- The threaded mouth of a drone's 10 litre spray tank. Heights are from the mouth's rim, downward.
- Tank: HDPE, with a round stub 84 mm outside and 78.8 mm inside, cut off square at 24 mm. The joint is permanent and must not leak.
- Lid: right-hand thread of 6 mm pitch, 84.5 mm across its lands and 88.5 mm in its grooves. Below the thread its skirt is plain for 20 mm, 88.6 mm inside. It must start square, even in gloves.
- The lid presses a foam gasket, 84.4 mm outside and 72 mm inside, on the rim.
- A strainer basket with a rim of 76.9 mm and a body of 74.8 mm hangs inside, with the rim's underside at 23.
- No pressure; pesticides; -20 to 50 °C.
- 2,000 a year.

A permanent, tight joint to an HDPE stub is best welded, so the neck is HDPE too. Being round, it can be spun against the stub. Injection moulding gives the clean thread and flat rim that the lid needs.

The wall is 2.6 mm like the stub's, but at the weld the bead, the shoulder inside and the spigot make the neck 6.2 mm thick. The stub's thinner edge therefore melts back further than the neck's face; the weld is as wide as the stub's wall. A spigot 2 mm long and 78.6 mm across enters the stub and centres the neck while it spins.

Outside are two turns of thread, 2 mm deep with 15° flanks, which leave 0.25 mm of play to the lid's grooves. A bead at the foot has the same 88 mm diameter as the thread's crest. The lid's plain skirt slides over both, and so is square before the threads meet.

Inside, the bore narrows near the foot to about 75.5 mm. The basket's body passes, its rim doesn't, and so the strainer hangs below the gasket.

The model, in CadQuery:

```python
"""Filler neck."""

import math
import cadquery as cq

TANK_WALL = 2.6
FILLER_D = 84
NECK_L = 24  # from the rim to the weld; the spigot reaches 2 mm further
NECK_PITCH, NECK_RIDGE, NECK_TIP, NECK_FLANK, NECK_TURNS, NECK_START = 6, 2, 1.6, 15, 2, -18


def slope(angle):
    return math.tan(math.radians(angle))


def spun(profile):
    """Revolves a profile of (radius, height) about the Z axis."""
    return cq.Workplane("XZ").polyline(profile).close().revolve(360, (0, 0, 0), (0, 1, 0))


def helical(body, section, pitch, turns, start=0):
    """Sweeps a section of (radius, height) along a right-hand helix, which it joins at the angle start."""
    path = cq.Wire.makeHelix(pitch, pitch / 2, section[0][0], center=cq.Vector(0, 0, section[0][1]))
    half_turn = cq.Workplane("XZ").polyline(section).close().sweep(cq.Workplane(obj=path), isFrenet=True)
    for k in range(round(2 * turns)):
        body = body.union(
            half_turn.rotate((0, 0, 0), (0, 0, 1), start + 180 * k).translate((0, 0, pitch * (k / 2 + start / 360)))
        )
    return body


def tooth(root, tip, z, width, angle=30):
    """A thread's section; width is that at its tip, and angle that of its flanks."""
    flank = abs(tip - root) * slope(angle)
    return [(root, z - width / 2 - flank), (tip, z - width / 2), (tip, z + width / 2), (root, z + width / 2 + flank)]


d = FILLER_D

r, bore, crest = d / 2, d / 2 - TANK_WALL, d / 2 + NECK_RIDGE
neck = spun([
    (bore, 0),
    (r, 0),
    (r, 2.2 - NECK_L),
    (crest, 1.4 - NECK_L),
    (crest, -NECK_L),
    (bore - 0.1, -NECK_L),
    (bore - 0.2, -NECK_L - 2),
    (bore - 1.7, -NECK_L - 2),
    (bore - 1.6, 1 - NECK_L),
    (bore - 0.3, 3 - NECK_L),
])
neck = helical(neck, tooth(r - 0.3, crest, NECK_START, NECK_TIP, NECK_FLANK), NECK_PITCH, NECK_TURNS, -90)

result = neck
```
